Two upright arms need a cross plate that carries the vertical slide of a dosing head. Use the middle of the plane of the arms' tips as datum, y across, z up.

Each tip is a flat face 8 mm wide and 67.5 mm high; the outer faces of the arms are at y = ±95. Each has M3 threads at y = ±90.5, z = ±22.5, and between them, at z = 0, a 3 mm dowel that stands out 2.5 mm. On the plate's other side lies the slide's bed, 49 mm wide and 5 mm thick. It is held by four countersunk M4 x 10 screws at y = ±9, z = ±20, put in from the bed's side.

The head and its slides weigh about 1.1 kg, and the needle hangs 67 mm in front of the tips. Staff may touch the head with 4 N sideways, 118 mm above the datum. The needle must stay upright in the camera's picture. Clean room, 200 instruments a year, one plate each.

This is a flat plate, 190 x 67.5 x 5 mm, that covers both tips. It starts as a laser-cut blank of aluminium 6061-T6; edges and holes are milled, and it is anodised.

The M4 screws reach 5 mm past the slide's bed. A 5 mm plate gives them seven turns of thread, and their ends don't stand out behind. Strength is no issue: 10.8 N at 64.5 mm from the plate's middle is 0.70 N m, half of it to each arm, which twists the section with less than 1 MPa.

Two reamed holes, 3.02 mm across and 3 mm deep, take the dowels. They lie 181 mm apart and set the plate's height and level, so the fitter need not align the plate by eye. They are blind.

The four M3 screws are countersunk from the front. At 4.5 mm from the edge, their 6.7 mm heads leave 1.1 mm of land.

The model, in OpenSCAD:

```openscad
// Bridge. x = 0 is the face that carries the slide's bed; the arms' tips, the datum plane, lie on x = 5.

$fn = 96;

BASE_W = 190;
EDGE_IN = 4.5;  // the M3 screws, from the arms' outer faces: their countersinks keep 1.1 from the plate's edges
EDGE_Y = BASE_W / 2 - EDGE_IN;
ARM_TIP_H = 67.5;
BRIDGE_T = 5;
BRIDGE_SCREW_Z = 22.5;
// a dowel in each arm's milled tip locates the bridge
BRIDGE_PIN_PROUD = 2.5;
BRIDGE_PIN_ROOM = 0.5;
HEIGHT_MOUNT = [20, 9];  // z, y
HEIGHT_MOUNT_M = 4;
LEAD_IN = 0.3;
PIN_D = 3;
CLEAR = [[2, 2.4], [2.5, 2.9], [3, 3.4], [4, 4.5], [5, 5.5], [8, 9]];
SUNK_HEAD = 2.24;  // ISO 10642, times the thread
REAM_STOCK = 0.2;
REAM_RUN_OUT = 0.6;
PIN_SLIP = 0.02;
RIGHT = [0, 90, 0];  // rotations that turn +z outwards
LEFT = [0, -90, 0];
BOTH = [-1, 1];
eps = 0.01;

function four(x, y) = [for (i = BOTH, j = BOTH) [i * x, j * y]];

module drill(places, out, d, depth) {
    for (p = places)
        translate(p) rotate(out) translate([0, 0, -depth])
            cylinder(d = d, h = depth + eps);
}

// A 45 degree cone, r wide at the face.
module cone(places, out, r, depth) {
    for (p = places)
        translate(p) rotate(out) translate([0, 0, -depth])
            cylinder(r1 = r - depth, r2 = r + eps, h = depth + eps);
}

module lead_in(places, out, d) {
    cone(places, out, d / 2 + LEAD_IN, 2 * LEAD_IN);
}

// H7 holes with a lead-in.
module seat(places, out, d, depth) {
    drill(places, out, d, depth);
    lead_in(places, out, d);
}

// Blind seats; the pilot goes a little deeper.
module ream(places, out, d, depth) {
    seat(places, out, d, depth);
    drill(places, out, d - REAM_STOCK, depth + REAM_RUN_OUT);
}

module countersink(places, out, m, depth) {
    drill(places, out, lookup(m, CLEAR), depth);
    cone(places, out, SUNK_HEAD * m / 2, (SUNK_HEAD - 1) * m / 2);
}

module bridge() {
    difference() {
        translate([0, -BASE_W / 2, -ARM_TIP_H / 2])
            cube([BRIDGE_T, BASE_W, ARM_TIP_H]);
        countersink([for (p = four(EDGE_Y, BRIDGE_SCREW_Z)) [0, p[0], p[1]]],
                    LEFT, 3, BRIDGE_T + eps);
        drill([for (p = four(HEIGHT_MOUNT[0], HEIGHT_MOUNT[1])) [0, p[1], p[0]]],
              LEFT, HEIGHT_MOUNT_M, BRIDGE_T + eps);
        ream([for (j = BOTH) [BRIDGE_T, j * EDGE_Y, 0]],
             RIGHT, PIN_D + PIN_SLIP, BRIDGE_PIN_PROUD + BRIDGE_PIN_ROOM);
    }
}

bridge();
```
